A robot's turntable rotates 349° between its end stops. This part passes the blow from the turntable to rubber buffers in the base, in either direction.

- Datum: the turntable's axis and the top of the base's ledge.
- Pocket in the ledge: an arc of 80.5 mm mean radius, 12 mm wide and 13 mm deep. A polyurethane buffer lies at each end, 70 mm long and 12 × 10 mm in section, with 40 mm free between them.
- Turntable: its underside is 1 mm above the ledge. It has a groove of the same mean radius, 9 mm wide, with its roof 8 mm above the ledge. The one wall left in that groove strikes the part.
- Blow: 29 J. Each buffer yields at 120 N/mm.
- The part must slide freely and can't be reached once the base is closed.
- Yearly need: 200.

Peak force comes first: √(2 × 29,000 × 120) = 2,640 N, after 22 mm of travel.

An 8 mm round lug stands 7.5 mm above the ledge and runs in the groove with 0.5 mm on each side and above. The turntable's wall bears on its upper 6.5 mm, on average 4.25 mm above the ledge. Bending at the lug's root is 2,640 × 4.25 / 50.3 = 223 MPa. That is too near the yield of aluminium or mild steel, so I mill the part from heat-treated 42CrMo4 bar and blacken it.

The body is an arc that fills the 40 mm between the buffers. Its length resists tipping, because the lug is struck above the ledge while the buffer pushes below it. It is 13 mm high, as deep as the pocket, and 11.7 mm wide, which leaves 0.3 mm for sliding. Body and lug are one piece, so nothing can work loose in a place nobody can reach.

CAD program (CadQuery, mm):

```python
"""Base stop slider."""

import math
import cadquery as cq

SLIDER_PLAY = 0.3  # in the width of a slider's pocket

radius = 80.5
d = 8
length = 20.5
seat = 13
buffer_width = 12
slider_length = 40


def polar(radius, degrees):
    return (radius * math.cos(math.radians(degrees)), radius * math.sin(math.radians(degrees)))


inner, outer = (radius + way * (buffer_width - SLIDER_PLAY) / 2 for way in (-1, 1))
half = math.degrees(slider_length / radius) / 2

slider = (
    cq.Workplane("XY")
    .moveTo(*polar(inner, -half))
    .threePointArc((inner, 0), polar(inner, half))
    .lineTo(*polar(outer, half))
    .threePointArc((outer, 0), polar(outer, -half))
    .close()
    .extrude(-seat)
)
pin = cq.Workplane("XY").center(radius, 0).circle(d / 2).extrude(length - seat)

result = slider.union(pin)
```
